Hood over the power connections on top of a servo motor. It must come off for a lead change. Datum: the motor's flat top, z up; y runs rearward from the hood's front, and the motor ends at y = 54.

M2.5 threads are at x = ±9.8, y = 8.5 and 46.5. A plug stands up at y = 31, and its wires arch to z = 9.1; an earth screw is at x = 0, y = 46.5. The 7.5 mm cable enters from the front, its middle at z = 4.6, in a rubber bush 10 mm wide and 9.3 mm high that wants 0.3 mm of squeeze. A ferrule on the cable has a barrel 8.3 mm across and a flange 10.5 mm wide, 9 mm high, from y = 12.9 to 14.1; the hood must hold it against 100 N, in or out, and against twist. A 1.5 mm silicone gasket lies underneath, to be pressed to 1.1 mm. Room: 15 mm high, 32 mm wide. Mains-level voltage, 80 C. 6,000 a year.

Live contacts lie under this hood, so it is insulating and flame-retardant: glass-filled PBT of V0 grade, moulded with 1.3 mm walls and open below.

It is 54 mm long and 10.5 mm high, which just clears the wires' arch. The sides slope from about 27 mm at the rim to 12.5 mm on top. Four recesses in the slopes give the screws a flat seat low down.

The walls of the front recesses do a second job. The ferrule's flange lies behind them, and two ribs stand behind the flange, so pull and push end in the hood; twist is stopped by the hood's roof and the motor's top, each 0.1 mm from the flange. The overlap is under 1 mm on each side, and the walls' corners are rounded, so the hold at 100 N has to be tested.

The rim stops 1.1 mm above the motor, and feet beside the screws reach down to it, so the gasket is pressed to 1.1 mm and no further. The front opening is 9.4 by 9.0 mm, open below, and closes on the bush as the screws go down.

The model, in FreeCAD:

```python
"""Power outlet."""

import FreeCAD as App
import Part
from FreeCAD import Vector
from math import copysign, hypot, radians, sin, tan

CLEAR = {2.5: 2.9, 3: 3.4, 4: 4.5}
DRAFT_PLASTIC = 1
BLEND_R = 0.6  # in the inside corners of castings and mouldings
FLANGE_T = 7
FRAME_L = 85
FRAME_END = -FLANGE_T - FRAME_L
TOP_SCREWS_AT = 7.5
OUTLET_BASE_W, OUTLET_TOP_W, OUTLET_H = 28.5, 12.5, 10.5
OUTLET_AT, OUTLET_L, OUTLET_WALL = -53, 54, 1.3
OUTLET_SCREW_X, OUTLET_POCKET_W, OUTLET_POCKET_X = 9.8, 5.8, (5.7, 6.9)  # the front and rear recesses' inner ends
OUTLET_SCREW_Y = (8.5, OUTLET_AT - FRAME_END + TOP_SCREWS_AT)  # two go into the frame, and two into the rear bracket
BUSH_W = 10
BUSH_H = 9.3
BUSH_SQUEEZE = 0.3
CABLE_H = 4.6
ANCHOR_Y = 12.9
ANCHOR_FLANGE = (10.5, 9, 1.2)
ANCHOR_PLAY = 0.05
SEAL_GAP = 1.1
FOOT_L, FOOT_W = 3.5, 5.2


def slope(depth, angle):
    return depth * tan(radians(angle))


def outline(corners):
    """A closed wire from corners (x, y) or (x, y, radius)."""
    points = [Vector(c[0], c[1], 0) for c in corners]
    bends = []
    for i, corner in enumerate(corners):
        p = points[i]
        if len(corner) == 2:
            bends.append((p,))
            continue
        radius = corner[2]
        before = (points[i - 1] - p).normalize()
        after = (points[(i + 1) % len(points)] - p).normalize()
        half = before.getAngle(after) / 2
        reach = radius / tan(half)
        middle = p + (before + after).normalize() * (radius / sin(half) - radius)
        bends.append((p + before * reach, middle, p + after * reach))
    edges = []
    for i, bend in enumerate(bends):
        if len(bend) == 3:
            edges.append(Part.Arc(*bend).toShape())
        edges.append(Part.LineSegment(bend[-1], bends[(i + 1) % len(bends)][0]).toShape())
    return Part.Wire(edges)


def oblong(w, l, r):
    return outline([(sx * w / 2, sy * l / 2, r) for sx, sy in ((-1, -1), (1, -1), (1, 1), (-1, 1))])


def drafted(w, l, r, wide_at, narrow_at, angle):
    """A prism that has the oblong's outline at one height and narrows toward the other."""
    inset = slope(abs(narrow_at - wide_at), angle)
    wide = oblong(w, l, r).translated(Vector(0, 0, wide_at))
    narrow = oblong(w - 2 * inset, l - 2 * inset, r - inset).translated(Vector(0, 0, narrow_at))
    return Part.makeLoft([wide, narrow], True, True)


OUTLET_SCREW_AT = [(side * OUTLET_SCREW_X, y) for y in OUTLET_SCREW_Y for side in (-1, 1)]


def outlet_hood(inset):
    """The hood's outside, or what lies so far inside it."""
    lean = (OUTLET_BASE_W - OUTLET_TOP_W) / 2 / OUTLET_H
    sections = []
    for z in (0, OUTLET_H - inset):
        x = OUTLET_BASE_W / 2 - (z * lean + inset * hypot(1, lean))
        y = inset + slope(z, DRAFT_PLASTIC)
        sections.append(Part.makePolygon([
            Vector(-x, y, z),
            Vector(x, y, z),
            Vector(x, OUTLET_L - y, z),
            Vector(-x, OUTLET_L - y, z),
            Vector(-x, y, z),
        ]))
    hood = Part.makeLoft(sections, True, True)
    return hood.makeFillet(BLEND_R if inset else 0.8, [e for e in hood.Edges if e.CenterOfMass.z > 1])


def screw_pockets(grow):
    """The four recesses in the hood's slopes, or their walls' far side."""
    top = OUTLET_H + 1
    wider = grow + slope(top, DRAFT_PLASTIC)
    pocket = drafted(OUTLET_BASE_W / 2, OUTLET_POCKET_W + 2 * wider, 0.8, top, -1 if grow else SEAL_GAP + OUTLET_WALL, DRAFT_PLASTIC)
    return [
        pocket.translated(Vector(side * (inner - wider + OUTLET_BASE_W / 4), y, 0))
        for y, inner in zip(OUTLET_SCREW_Y, OUTLET_POCKET_X)
        for side in (-1, 1)
    ]


def anchor_ribs():
    """The anchor's flange lies between these and the walls of the front recesses."""
    inner, y = OUTLET_POCKET_X[0] - OUTLET_WALL, ANCHOR_Y + ANCHOR_FLANGE[2] + ANCHOR_PLAY + OUTLET_WALL / 2
    rib = drafted(OUTLET_BASE_W / 2, OUTLET_WALL, 0.3, OUTLET_H, -1, DRAFT_PLASTIC / 2)
    return [rib.translated(Vector(side * (inner + OUTLET_BASE_W / 4), y, 0)) for side in (-1, 1)]


def arch(width, height):
    """An opening for the bush, about the cable's centre."""
    top, lean = height - CABLE_H, slope(height, DRAFT_PLASTIC)
    return outline([(-width / 2, -CABLE_H), (width / 2, -CABLE_H), (width / 2 - lean, top, width / 2 - 0.5), (lean - width / 2, top, width / 2 - 0.5)])


def bush_way():
    face = Part.Face(arch(BUSH_W - 2 * BUSH_SQUEEZE, BUSH_H - BUSH_SQUEEZE))
    face.Placement = App.Placement(Vector(0, 0, CABLE_H), App.Rotation(Vector(1, 0, 0), 90))
    return face.extrude(Vector(0, 2 * OUTLET_WALL, 0))


inside = outlet_hood(OUTLET_WALL).cut(screw_pockets(OUTLET_WALL) + anchor_ribs())
part = outlet_hood(0).cut(inside).cut(screw_pockets(0))

# The rim presses the gasket until the feet beside the screws meet the motor
part = part.cut(Part.makeBox(OUTLET_BASE_W + 10, OUTLET_L + 10, SEAL_GAP + 5, Vector(-OUTLET_BASE_W / 2 - 5, -5, -5)))
foot = drafted(FOOT_L, FOOT_W, 0.5, SEAL_GAP, 0, DRAFT_PLASTIC)
part = part.fuse([foot.translated(Vector(x + copysign(FOOT_L / 2, x), y, 0)) for x, y in OUTLET_SCREW_AT])

holes = [Part.makeCylinder(CLEAR[2.5] / 2, OUTLET_H + 2, Vector(x, y, -1)) for x, y in OUTLET_SCREW_AT]
part = part.cut(holes).cut(bush_way())

result = part
Part.show(result)
```
